A thin side panel hides the steel column of a shopping robot. This part holds the panel off the column at one point, 660 above the floor, on each side of the cart.

Distances outward from the cart's centreline:
- Inner cover: 3 mm plastic, from 250 to 253, with a 5 mm hole. A 4.8 x 25 tapping screw enters here, pointing outward.
- Column tube: 20 wide, from 253 to 273, wall 2, with a 10 mm hole through both walls in line with the screw.
- Panel: 3 mm ABS; its inner face is at 330 and leans inward by about 5° toward the top. No screw may show on it.
- A person leaning on the panel: 300 N.
- Needed: 20 a year.

No screw may show outside, so the panel end is bonded and the screw comes from within. The boss is a 28 mm cylinder, about 57 long, from the tube to the panel. Its outer end is cut to the panel's curve and lean, so the bond line stays even.

The screw would pull the tube's 2 mm walls together if the tube were empty. A spigot, 9.5 in diameter and 19.9 long, therefore passes through both holes and fills the tube under the screw. The screw bites into the spigot itself, in a 3.8 mm pilot hole, and draws inner cover, tube and boss together.

A 300 N lean on 615 mm² is 0.5 MPa, so strength is no concern; the diameter gives bonding area. PA12 printed in powder holds a tapping screw well and makes the curved end without a special cut. For 20 pieces a year no mould would pay.

The part in build123d (millimetres):

```python
"""Lower boss."""

import math
from build123d import *

HALF_WIDTH = 340
BOND = 0.18  # adhesive line
COVER_WALL = 3
CROWN_Z, CROWN_R = 490, 2050  # the sides curve in above this height
LEG_Y = 250
LEG_BOSSES = (660, 820)
BOSS_D = 28
COLUMN_TUBE = (50, 20, 2)
BOSS_HOLE = 10
COLUMN_Y = LEG_Y + COVER_WALL + COLUMN_TUBE[1] / 2


def rods(places, way, d, length, mode=Mode.ADD):
    with Locations(*[Plane(p, z_dir=way) for p in places]):
        Cylinder(d / 2, length, align=(Align.CENTER, Align.CENTER, Align.MIN), mode=mode)


def holes(places, way, d, depth):
    rods(places, way, d, depth, Mode.SUBTRACT)


def crown(inset=0, y0=200):
    """All that lies inside the left side's curved face."""
    y, r, turn = HALF_WIDTH - inset, CROWN_R - inset, math.radians(17)
    with BuildPart() as part:
        with BuildSketch(Plane.YZ):
            with BuildLine():
                top = (y - r * (1 - math.cos(turn)), CROWN_Z + r * math.sin(turn))
                Polyline(top, (y0, top[1]), (y0, 250), (y, 250), (y, CROWN_Z))
                TangentArc((y, CROWN_Z), top, tangent=(0, 1))
            make_face()
        extrude(amount=1200)
    return part.part


z = LEG_BOSSES[0]

y = COLUMN_Y + COLUMN_TUBE[1] / 2
with BuildPart() as part:
    rods([(0, y, z)], (0, 1, 0), BOSS_D, HALF_WIDTH - y)
    add(crown(COVER_WALL + BOND).moved(Pos(-600, 0, 0)), mode=Mode.INTERSECT)
    rods([(0, y, z)], (0, -1, 0), BOSS_HOLE - 0.5, COLUMN_TUBE[1] - 0.1)
    holes([(0, y - COLUMN_TUBE[1], z)], (0, 1, 0), 3.8, 26)

result = part.part
```
